- Two thin carbon tubes form an exoskeleton's forearm, and a wrist cuff slides on them. This part protects the tubes from the cuff's set screws and limits its travel.
- Datum: the tubes' free ends.
- Tubes: 10 mm outside, 8 mm bore, 35 mm between centres.
- Set screws: one M4 on each tube, tightened to 0.15 Nm. They bear anywhere from 3 to 29 mm in from the ends.
- Cuff: bores of Ø10.3 on the tubes, joined by a slot 6.6 mm high. In the normal setting the slot's inner wall is 20 mm in from the tube ends, and its closing lid 8 mm beyond them.
- Travel wanted: 20 mm toward the hand, 6 mm back.
- Load on the stops: 35 N along the forearm, if the screws slip.
- Two a year, dry indoor use.

A set screw at 0.15 Nm presses with roughly 0.15 / (0.2 × 0.004) = 190 N on a 1 mm carbon wall, which could crack if hollow. Each tube is therefore filled by a Ø7.8 plug that reaches 40 mm in, 11 mm past the furthest screw position. The 0.1 mm gap all round takes glue.

A web joins the plugs outside the tubes. It is 2 mm thick, which sets the travel: the cuff's lid meets it after 8 − 2 = 6 mm, and the slot's inner wall after 20 mm. At 6 mm high it passes the slot with 0.3 mm above and below. Discs of Ø9.6 cover the tube ends and still slide through the cuff's bores.

The stops carry only 35 N, so PA12 is enough. Powder printing makes plugs and web as one piece, and 0.6 mm chamfers lead the plugs in.

The model, in CadQuery:

```python
"""Rod bridge. Its plugs fill the tubes under the set screws, and its web stops the cuff at both ends.
z = 0 is the web's outer face; the tubes' free ends lie at z = 2, and the plugs point up into them"""

import cadquery as cq

ROD_X = 17.5
ROD_D = 10
ROD_BORE = 8
BRIDGE_T, BRIDGE_W, BRIDGE_PLUG = 2, 6, 40

ends = [(ROD_X, 0), (-ROD_X, 0)]

plugs = (
    cq.Workplane("XY")
    .pushPoints(ends)
    .circle((ROD_BORE - 0.2) / 2)
    .extrude(BRIDGE_T + BRIDGE_PLUG)
    .faces(">Z")
    .edges()
    .chamfer(0.6)
)

bridge = (
    cq.Workplane("XY")
    .rect(2 * ROD_X, BRIDGE_W)
    .extrude(BRIDGE_T)
    .union(cq.Workplane("XY").pushPoints(ends).circle((ROD_D - 0.4) / 2).extrude(BRIDGE_T))
    .union(plugs)
)

result = bridge
```
